Each jaw of an underwater gripper swings on a pair of these links, one above and one below the drive link that moves them. Eight are needed a year.

Positions with the jaw open, in mm from the base pivot (outward, forward):
- drive link's pivot: 23, 37.5
- jaw's pivot: 38.2, 83.7

All three pivots have steel sleeves of 6 mm. The neighbours leave a gap of 10 mm for the link, but 9.75 mm at the base pivot.

- To shut, it swings 34 degrees inward. The gripper's middle plane lies 29.5 mm inward of the base pivot, and the opposite link must not be touched.
- Thin pipes, lying upright between the links, should be kept near the base.
- Worst load: 82 N at the jaw's pivot, square to the link, held by the drive link. It comes when the jaws close on something that barely fits between them.
- Fresh water, no grease.

Acetal runs dry on steel and hardly swells in water. Its sheet comes oversize, so the link is faced from 10 mm stock to 9.5 mm, which leaves 0.5 mm of play in its gap, and 0.25 mm at the base pivot. The outline and three 6.1 mm bores are then milled.

The three pivots do not lie in line, so the body is an arc through all of them, 10 mm wide. It bends most at the middle bore: 82 N x 48.6 mm = 4.0 N m on a modulus of 122 mm3 gives 33 MPa, about half of acetal's strength. The load is that high because the drive link lies almost square to the piston rod when the jaws are nearly open. Only the link's flex limits it: once its end has given 2.6 mm, the rod has moved 8 mm, and there its pull of 57 N for each link becomes 82 N at the jaw's pivot.

A pointed thorn on the inner side catches thin pipes and keeps them near the base. It reaches about 16 mm in from the link. When the jaws are shut its tip stops some 2 mm short of the middle plane, so opposite thorns do not meet.

The model, in build123d:

```python
"""Inner link. Its thorn holds thin pipes close to the base.

The origin is the base pivot; x runs outward, and forward is -y.
"""

import math
from build123d import *

PIVOT = 6.1
PULL_ROD_OUT = 28
LINK_T = 9.5
LINK_W = 10
BLOCK_L = 12
BLOCK_PIN = 15
DRIVE_LINK = 37.5
BLOCK_SUNK = 4
WIDE_SHOULDER = -253
WIDE_OUT = 29
WIDE_PIVOT = (29.5, -274.5)
WIDE_LINK = 92
WIDE_OPEN = 24.5
WIDE_BLOCK_Y = WIDE_SHOULDER - PULL_ROD_OUT + BLOCK_SUNK - WIDE_OUT - BLOCK_L / 2
WIDE_KNEE = (BLOCK_PIN + DRIVE_LINK - WIDE_PIVOT[0], WIDE_BLOCK_Y - WIDE_PIVOT[1])
WIDE_END = (WIDE_LINK * math.sin(math.radians(WIDE_OPEN)), -WIDE_LINK * math.cos(math.radians(WIDE_OPEN)))


def rounded_corner(before, corner, after, radius):
    """Where a round of that radius leaves the first leg, its middle, and where it joins the second."""
    u, v = (before - corner).normalized(), (after - corner).normalized()
    half = math.radians(u.get_angle(v)) / 2
    leg = radius / math.tan(half)
    return corner + u * leg, corner + (u + v).normalized() * (radius / math.sin(half) - radius), corner + v * leg


def outline(*points):
    """A face through corners (x, y), or (x, y, radius) where they are rounded."""
    at = [Vector(p[0], p[1]) for p in points]
    turns = [rounded_corner(at[k - 1], at[k], at[(k + 1) % len(at)], p[2]) if len(p) > 2 else (at[k],) for k, p in enumerate(points)]
    edges = []
    for turn, following in zip(turns, turns[1:] + turns[:1]):
        if len(turn) > 1:
            edges.append(Edge.make_three_point_arc(*turn))
        if (following[0] - turn[-1]).length > 1e-6:
            edges.append(Edge.make_line(turn[-1], following[0]))
    face = Face(Wire(edges))
    return face if face.normal_at().Z > 0 else -face


def holes(points, d):
    """Round holes in the open sketch."""
    with Locations(*points):
        Circle(d / 2, mode=Mode.SUBTRACT)


def flat(sketch, thickness):
    with BuildPart() as part:
        extrude(sketch, amount=thickness)
    return part.part


def curved_link():
    with BuildSketch() as bar:
        SlotArc(Edge.make_three_point_arc((0, 0), WIDE_KNEE, WIDE_END), LINK_W)
    return bar.sketch


with BuildSketch() as bar:
    add(curved_link())
    add(outline((10.5, -65, 0.6), (17, -58, 10), (26.5, -57.5, 3), (22, -45), (29, -50), (36, -80), (25, -66, 16)))
    holes([(0, 0), WIDE_KNEE, WIDE_END], PIVOT)

result = flat(bar.sketch, LINK_T)
```
